Each wire clamp in a fuse holder is closed by a screw that turns in place and draws a nut, fixed in a steel cage, towards the electrician. Distances run forward along the screw's axis from the front face of a fixed copper bar.

- The screw's end pushes on the bar, which is half-hard copper (260 MPa).
- The nut is M6 x 1 and 6 mm long. It travels from 0.3-6.3 mm (open) to 11.3-17.3 mm (shut) and must stay on the thread throughout.
- The housing's front wall starts at 22.3 mm and has a 6.8 mm access hole. Behind it, the pocket is 10.7 mm high.
- A size 2 cross-head screwdriver tightens it through the hole to 2.5 N m.
- The screw must not fall out, and must drive the cage back when loosened.
- It is used indoors in machine halls.
- 200,000 are needed a year.

Tightening to 2.5 N m gives about 2.5 / (0.15 x 0.006) = 2.8 kN, which the screw carries in compression between nut and bar. At the 4.77 mm thread root that is 2800 / 17.9 = 156 MPa, and the torque adds at most 2500 / 21.3 = 117 MPa of shear. Boron steel hardened to class 8.8 yields at 640 MPa.

The thread runs 17.6 mm from the tip, just past the nut's furthest position at 17.3 mm. The head starts at 18.6 mm, so the nut never jams against it.

The head is 8.5 mm across and cannot pass the 6.8 mm hole. Its top stops 0.2 mm short of the wall, so on loosening it soon bears there and drives the cage back. The cross recess is 6 mm across, within the hole, and 2.6 mm deep in a 3.5 mm head.

A 0.7 mm chamfer helps the screw into the nut and leaves a 4.6 mm flat. This loads the copper to 2800 / 16.6 = 169 MPa.

At 200,000 a year, cold heading and thread rolling form it without cutting. Zinc plating protects it from rust.

CAD program (OpenSCAD, mm):

```openscad
// Terminal screw.

$fn = 96;

SCREW_D = 6;
SCREW_L = 18.6;
SCREW_TIP = 0.7;
HEAD_D = 8.5;
HEAD_H = 3.5;
HEAD_R = 1;
CROSS_L = 6;  // a tapered cross recess of size 2, drawn with straight walls
CROSS_W = 1.3;
CROSS_DEEP = 2.6;

top = SCREW_L + HEAD_H;
eps = 0.01;

module outline() {
    polygon(concat(
        [
            [0, 0],
            [SCREW_D / 2 - SCREW_TIP, 0],
            [SCREW_D / 2, SCREW_TIP],
            [SCREW_D / 2, SCREW_L],
            [HEAD_D / 2, SCREW_L]
        ],
        [for (a = [0 : 5 : 90])
            [HEAD_D / 2 - HEAD_R + HEAD_R * cos(a), top - HEAD_R + HEAD_R * sin(a)]],
        [[0, top]]
    ));
}

module cross() {
    square([CROSS_L, CROSS_W], center = true);
    square([CROSS_W, CROSS_L], center = true);
    rotate(45) square(2 * CROSS_W, center = true);
}

difference() {
    rotate_extrude() outline();
    translate([0, 0, top - CROSS_DEEP])
        linear_extrude(CROSS_DEEP + eps) cross();
}
```
